This is the left outer wall of a rover's welded hull. It closes a chain compartment and carries two wheel bearings. Positions are (y, z) in mm: y from midway between the axles, tail positive; z from the ground.

- Floor, nose, tail and top frame end on its inner face. Their outline: (−423, 341), (−545, 316), (−545, 222), (−438, 126), (438, 126), (545, 222), (545, 351.5), (319.7, 351.5), (302.7, 334.5), (−423, 334.5).
- Bearing rings with 144 mm spigots at (±386, 225), 2.8 kN each in turns.
- Two 3 mm cross webs at y ±172, with 20 mm tabs at z 204 and 300.
- A chain idler on an M10 screw at y 0, set anywhere from z 228 to 266.
- Driver access to M8 screws at y −273.8 and −213.8, z 153 and 297, each shifting ±5 along y.
- M5 fixings at (±143, 310), (±131.5, 250), (±120, 190), (±44, 303).
- Antenna leads through a 20 mm grommet at (−80, 303).
- 50 a year, weldable, outdoors.

Everything this wall meets lies in one plane, so it can be a flat laser-cut plate with no folds: 4 mm 5052-H32, which welds well and is powder coated with the hull. At 50 a year the laser needs no tool, and it cuts every hole in the same pass.

The bearing spigots get 144.3 mm holes, 0.3 mm of play for welding. Below each, 27 mm of plate remains. Slots of 20.2 × 3.2 mm take the webs' tabs, so the webs locate the wall before it is welded.

The idler gets an upright slot 11 mm wide with 38 mm between its end centres. The access holes are 30 mm: a 13 mm screw head that shifts 5 mm either way sweeps 23 mm. They can be plugged afterwards.

The eight M5 points are 6.4 mm holes for self-clinching nuts, because nobody can hold a loose nut inside a closed bay. Where nose and tail fold, the outline is rounded to 8 mm.

The model, in OpenSCAD:

```openscad
// Side wall, drawn flat: x is the rover's y, and y its z; z = 0 is the wall's inner face.

$fn = 96;

TYRE_D = 450;
WHEELBASE = 772;
AXLE_Y = WHEELBASE / 2;
AXLE_Z = TYRE_D / 2;
WALL_T = 4;  // walls and top frame
SHELL_T = 3;  // floor, nose and tail
SHELL_R = 3;  // their bend radius
FLOOR_Z = 126;
DECK_Z = 341;
TAIL_DECK_Z = 358;
END_Y = 545;
CREASE_Y = 423;
RAKE_Y = 438;
STEP_Y = 300;
CHIN_Z = 222;
BROW_Z = 316;
COVER_T = 4;
FRAME_R = 13;
GASKET_T = 2.5;
FRAME_DROP = COVER_T + GASKET_T;
BULKHEAD_Y = 172;
TAB_PLAY = 0.2;
SIDE_TAB_L = 20;
WEB_TAB_Z = [204, 300];
ACCESS_D = 30;  // plugged holes behind the tyres, for the driver at the motor plate's screws
POD_SCREWS = [for (p = [[143, 310], [131.5, 250], [120, 190]], way = [-1, 1]) [way * p[0], p[1]]];
SHELF_SCREWS = [for (way = [-1, 1]) [way * 44, 303]];
HOUSING_SPIGOT = 144;
WELD_PLAY = 0.3;
MOTOR_CENTRES = 140.2;
MOTOR_SLOT_BIAS = 2;
MOTOR_Y = MOTOR_CENTRES - AXLE_Y;  // the left motor's axis, which the access holes follow
MOTOR_PLATE_SCREWS = [for (y = [-30, 30], z = [-72, 72]) [y, z]];
IDLER_SLOT_Z = 247;
IDLER_TRAVEL = 38;
POD_WAY_D = 20;
POD_WAY_AT = [-80, 303];
CLEAR_M10 = 11;
CLINCH_D = 6.4;  // M5: shank

FOLD_R = SHELL_R + SHELL_T + 2;
STEP_MITRE = FRAME_DROP * tan(22.5);  // the step in the deck slopes at 45 degrees
eps = 0.01;

// Each corner of the outline, counterclockwise: x, y, fillet radius
OUTLINE = [
    [-CREASE_Y, DECK_Z, 0],
    [-END_Y, BROW_Z, FOLD_R],
    [-END_Y, CHIN_Z, FOLD_R],
    [-RAKE_Y, FLOOR_Z, FOLD_R],
    [RAKE_Y, FLOOR_Z, FOLD_R],
    [END_Y, CHIN_Z, FOLD_R],
    [END_Y, TAIL_DECK_Z - FRAME_DROP, 0],
    [STEP_Y + TAIL_DECK_Z - DECK_Z + STEP_MITRE, TAIL_DECK_Z - FRAME_DROP, FRAME_R + WALL_T],
    [STEP_Y + STEP_MITRE, DECK_Z - FRAME_DROP, FRAME_R],
    [-CREASE_Y, DECK_Z - FRAME_DROP, 0],
];

function xy(p) = [p[0], p[1]];
function unit(v) = v / norm(v);

// The arc of radius r that rounds corner p between its neighbours a and b
function fillet(a, p, b, r, steps = 16) =
    r == 0 ? [p] :
    let (
        u = unit(a - p),
        v = unit(b - p),
        half = acos(u * v) / 2,
        inward = unit(u + v),
        centre = p + inward * r / sin(half),
        middle = atan2(-inward[1], -inward[0]),
        turn = v[0] * u[1] - v[1] * u[0] > 0 ? 1 : -1,
        reach = 90 - half
    )
    [for (i = [0 : steps])
        let (angle = middle + turn * reach * (2 * i / steps - 1))
        centre + r * [cos(angle), sin(angle)]];

module outline() {
    n = len(OUTLINE);
    polygon([
        for (i = [0 : n - 1])
            each fillet(xy(OUTLINE[(i + n - 1) % n]), xy(OUTLINE[i]), xy(OUTLINE[(i + 1) % n]), OUTLINE[i][2])
    ]);
}

module openings() {
    for (y = [-AXLE_Y, AXLE_Y])
        translate([y, AXLE_Z])
            circle(d = HOUSING_SPIGOT + WELD_PLAY, $fn = 240);

    for (y = [-BULKHEAD_Y, BULKHEAD_Y], z = WEB_TAB_Z)
        translate([y, z])
            square([SHELL_T + TAB_PLAY, SIDE_TAB_L + TAB_PLAY], center = true);

    translate([MOTOR_Y + MOTOR_SLOT_BIAS, AXLE_Z])
        for (p = MOTOR_PLATE_SCREWS)
            translate(p)
                circle(d = ACCESS_D);

    // the idler is set here; a cover under its screw's head keeps the slot shut
    hull()
        for (side = [-1, 1])
            translate([0, IDLER_SLOT_Z + side * IDLER_TRAVEL / 2])
                circle(d = CLEAR_M10);

    translate(POD_WAY_AT)
        circle(d = POD_WAY_D);

    for (p = concat(POD_SCREWS, SHELF_SCREWS))
        translate(p)
            circle(d = CLINCH_D);
}

difference() {
    linear_extrude(height = WALL_T)
        outline();
    translate([0, 0, -eps])
        linear_extrude(height = WALL_T + 2 * eps)
            openings();
}
```
